This is the fixed ring of a robot joint: the arm bolts to it and the output turns inside it. Heights run up from its underside.

- Arm: 70 mm socket, seat at 11; six M3 screws on 62.5 mm at 0°, 60° and so on, entering 10 mm.
- Six M2.5 screws on the same circle, from 30°, pass down into the housing; the arm has pockets for their heads.
- Below: a brim with a 57.4 mm bore that must be centred closely and sealed with 0.8 mm cord. The bore flares over its top 0.8 mm; its floor lies 4 mm down, with a 0.5 mm corner radius.
- Inside: 40 crossed rollers, 3 × 2.9 mm, on 52.6 mm at height 4.35, around a one-piece inner race 52 mm across, 54 mm from 7.8 up.
- A lip seal, 57.6 mm outside and 2.5 wide, from 8.3.
- A separate plug at 135° closes the roller entry; its 2 mm pin stands at radius 32, 7.5 deep.

Load 30 N m torque, 11 N m tilt. Greased inside. 1,500 a year.

The rollers run directly on this ring, because a separate bearing ring would not fit inside the M3 threads. That calls for 100Cr6, turned, with only the race hardened and ground so that the threads stay tough.

The race is a 90° vee with a relief groove at its root, 57 mm across. 1.25 mm of steel remains between that groove and the M3 threads.

The inner race is whole and so is this ring, so the rollers enter from the side. The 4.5 mm hole passes a roller already tilted, since its diagonal is 4.2 mm. At 135° the hole lies midway between an M3 and an M2.5 screw.

A 57.39 mm spigot, 3.5 long, centres the brim. Its cord groove sits near the lower end, which leaves plain pilot above it, below the brim's flare.

The M2.5 holes are plain 2.6 mm: the arm's pockets take the heads, so no counterbore weakens the ring beside the seal bore.

CAD program (build123d, mm):

```python
"""Outer ring."""

import math
from build123d import *

RING_D = 70
RING_H = 11
EDGE = 0.2
LEAD = 0.3
CLOSE_SLIP = 0.01  # the spigot's clearance in the brim's bore, on the diameter
PITCH = {2: 0.4, 2.5: 0.45, 3: 0.5}
CLEAR = {2: 2.2, 2.5: 2.6}
POINT = 140  # drill point
PIN_D = 2
CORD_GROOVE_W = 1.05
CORD_GROOVE_DEPTH = 0.6
CORD_LAND = 0.55


def ring_of(pcd, count, start=0):
    """Centres of evenly spaced holes."""
    return [polar(pcd / 2, start + 360 * k / count) for k in range(count)]


def polar(r, angle, across=0):
    """The point r out along angle, and across to the left of that line."""
    c, s = math.cos(math.radians(angle)), math.sin(math.radians(angle))
    return r * c - across * s, r * s + across * c


RING_PCD = 62.5
MOUNT_THREAD = 3
MOUNT_THREAD_DEPTH = 10
RING_SCREW = 2.5
MOUNT_HOLES, RING_SCREWS = ring_of(RING_PCD, 6), ring_of(RING_PCD, 6, 30)
BRIM_BORE = 57.4
RACE_D, RACE_Z, RACE_GAP, RACE_PLAY = 52.6, 4.35, 0.6, 0.01  # height from the outer ring's underside
ROLLER_D = 3
RACE_HALF = (ROLLER_D + RACE_PLAY) / math.sqrt(2)  # half the diagonal of the square raceway
OIL_GROOVE_W, OIL_GROOVE_SPAN = 1, 4.4  # grease and grinding relief at the roots of the vees
RING_SPIGOT_L = 3.5
LIP_SEAL_OD = 57.6
LIP_SEAL_Z = 8.3
RING_STEP_D = 55
RING_STEP = 7.5
PLUG_D = 4.5
PLUG_ANGLE = 135
PLUG_PIN_R = 32
PLUG_PIN_IN = 7.5
PLUG_PIN = polar(PLUG_PIN_R, PLUG_ANGLE)


class Round(float):
    """A corner radius in place of a chamfer."""


def vee(side, z):
    """One ring's half of the raceway; side is 1 for the outer ring, -1 for the inner."""
    land, neck = RACE_HALF - RACE_GAP / 2, OIL_GROOVE_W / 2
    steps = [(RACE_GAP, land), (2 * (RACE_HALF - neck), neck), (OIL_GROOVE_SPAN, neck)]
    return [(RACE_D + side * d, z + h) for d, h in steps] + [(RACE_D + side * d, z - h) for d, h in reversed(steps)]


RING_RACE, RING_SPIGOT_D = vee(1, RACE_Z), BRIM_BORE - CLOSE_SLIP
RING_OUT = [(RING_D, RING_H, LEAD), (RING_D, 0, LEAD), (RING_SPIGOT_D, 0), (RING_SPIGOT_D, -RING_SPIGOT_L, LEAD)]
RING_IN = [(LIP_SEAL_OD, RING_H, EDGE), (LIP_SEAL_OD, LIP_SEAL_Z), (RING_STEP_D, LIP_SEAL_Z, EDGE), (RING_STEP_D, RING_STEP),
           (RACE_D + RACE_GAP, RING_STEP, EDGE), *RING_RACE, (RACE_D + RACE_GAP, -RING_SPIGOT_L, LEAD)]
RING_GROOVE = (BRIM_BORE - 2 * CORD_GROOVE_DEPTH, CORD_LAND - RING_SPIGOT_L, CORD_GROOVE_W)


def half_section(outside, inside):
    """The section of a turned piece on one side of its axis, with its chamfers and radii."""
    corners = [*outside, *reversed(inside)]
    with BuildSketch(Plane.XZ) as section:
        Polygon(*[(d / 2, z) for d, z, *_ in corners], align=None)
        for d, z, size in (c for c in corners if len(c) == 3):
            corner = section.vertices().sort_by_distance((d / 2, z, 0))[0]
            (fillet if isinstance(size, Round) else chamfer)(corner, size)
    return section.sketch


def plain_section(bore, outside, low, high, edge=0):
    """The section of a plain ring."""
    broken = (edge,) if edge else ()
    return half_section([(outside, high, *broken), (outside, low, *broken)], [(bore, high, *broken), (bore, low, *broken)])


def groove_section(groove, open_d):
    root, low, width = groove
    return plain_section(*sorted((root, open_d)), low, low + width)


def drill_section(d, depth):
    """A blind hole down from z = 0, with the drill's point."""
    with BuildSketch(Plane.XZ) as section:
        Polygon((0, 0), (d / 2, 0), (d / 2, -depth), (0, -depth - d / 2 / math.tan(math.radians(POINT / 2))), align=None)
    return section.sketch


def blind_hole(d, depth):
    with BuildPart(mode=Mode.PRIVATE) as hole:
        revolve(drill_section(d, depth), Axis.Z)
    return hole.part


def down(points, z):
    """Places for holes and screws that go down from height z."""
    return [Location((x, y, z)) for x, y in points]


def up(points, z):
    """Places for holes and screws that go up from height z."""
    return [Location((x, y, z), (180, 0, 0)) for x, y in points]


STAND = (Align.CENTER, Align.CENTER, Align.MIN)

with BuildPart() as ring:
    revolve(half_section(RING_OUT, RING_IN), Axis.Z)
    revolve(groove_section(RING_GROOVE, BRIM_BORE), Axis.Z, mode=Mode.SUBTRACT)
    with Locations(*down(MOUNT_HOLES, RING_H)):
        Hole((MOUNT_THREAD - PITCH[MOUNT_THREAD]) / 2)
        Hole(MOUNT_THREAD / 2, MOUNT_THREAD_DEPTH)
    with Locations(*down(RING_SCREWS, RING_H)):
        Hole(CLEAR[RING_SCREW] / 2)
    with Locations(Plane((0, 0, RACE_Z), z_dir=(*polar(1, PLUG_ANGLE), 0))):
        Cylinder(PLUG_D / 2, RING_D, align=STAND, mode=Mode.SUBTRACT)  # the rollers go in here
    with Locations(*up([PLUG_PIN], 0)):
        add(blind_hole(PIN_D, PLUG_PIN_IN + 0.8), mode=Mode.SUBTRACT)

result = ring.part
```
